- Behind each sealed cable socket in a boat's 2.5 mm ASA deck, something must take the socket's four screws. This is that part, bonded to the inside.
- Datum: the socket's axis at the shell's inner face.
- Socket body: 20 mm diameter, passing through.
- Screws: four M3 on a 23 mm square, reaching about 6 mm in. Their inserts are 4 mm outside and 8 mm long, flush with the shell's outer face.
- Room: at the two stern sockets, the shell's face leans 5°, and the underside of the deck lies 17.8 mm up it from the axis. A 2.5 mm radius in the corner, which is open to 95°, ends the flat face at 15.5 mm. At the third, in the deck's top, an antenna jack's round backing, 19.5 mm across, lies on the same face, centred 24 mm aft and 21 mm inboard of the axis. The other directions are open.
- Load: a hand tug on the plug, about 50 N. The plug stands 80 mm out from the socket's flange.
- No water may get in along a screw.
- Three a boat, 360 a year.

Fifty newtons straight out over four screws is under 13 N each. Sideways at the plug's end, 80 mm out, they make 4 N m, which the 23 mm between the screws turns into about 87 N on each of two. Over the 5.5 mm of insert in the plate that is 1.3 MPa of shear, little for ABS, so sealing and room settle this plate rather than strength. It is routed from 10 mm ABS, which bonds to the ASA shell. The insert holes are 4 mm wide and 7 mm deep, drilled blind in a jig: the screw tips have room, and 3 mm of solid plastic stops leaks.

The plate is 31 mm high, 15.5 mm above the axis, so it slips under the deck with 2.3 mm to spare. It can't be higher, as its edge ends just where the corner's radius begins. That leaves 2 mm outside the inserts. Sideways nothing limits it at the stern, and at 34 mm there is 3.5 mm. In the deck's top the 34 mm run fore and aft, and the plate's corner passes the antenna jack's backing by only 0.4 mm: it needs its 3 mm radius, as a square corner would strike.

The middle hole is 20.5 mm, an easy fit on the socket's body, with about 4 mm left between it and each insert. The long inserts stand out through the shell and place the plate while the adhesive cures.

CAD program (OpenSCAD, mm):

```openscad
// Socket backing. The socket's axis is z; the face on the shell, with the brief's datum, is the top at z = 10.

$fn = 96;

PLATE_T = 10;
SOCKET_HOLE = 20.5;
SOCKET_PITCH = 23;
SOCKET_SCREWS = [for (sx = [-1, 1], sy = [-1, 1]) [sx * SOCKET_PITCH / 2, sy * SOCKET_PITCH / 2]];
SOCKET_BACKING = [34, 31];
M3_INSERT_D = 4;
M3_INSERT_DEPTH = 7;
CORNER_R = 3;
eps = 0.01;

// A plate with blind insert holes in its top, which is bonded to a shell.
module backing(inserts, d, depth) {
    difference() {
        linear_extrude(PLATE_T) children();
        for (p = inserts)
            translate([p[0], p[1], PLATE_T - depth])
                cylinder(d = d, h = depth + eps);
    }
}

module outline() {
    difference() {
        offset(r = CORNER_R)
            square([SOCKET_BACKING[0] - 2 * CORNER_R, SOCKET_BACKING[1] - 2 * CORNER_R], center = true);
        circle(d = SOCKET_HOLE);
    }
}

backing(SOCKET_SCREWS, M3_INSERT_D, M3_INSERT_DEPTH) outline();
```
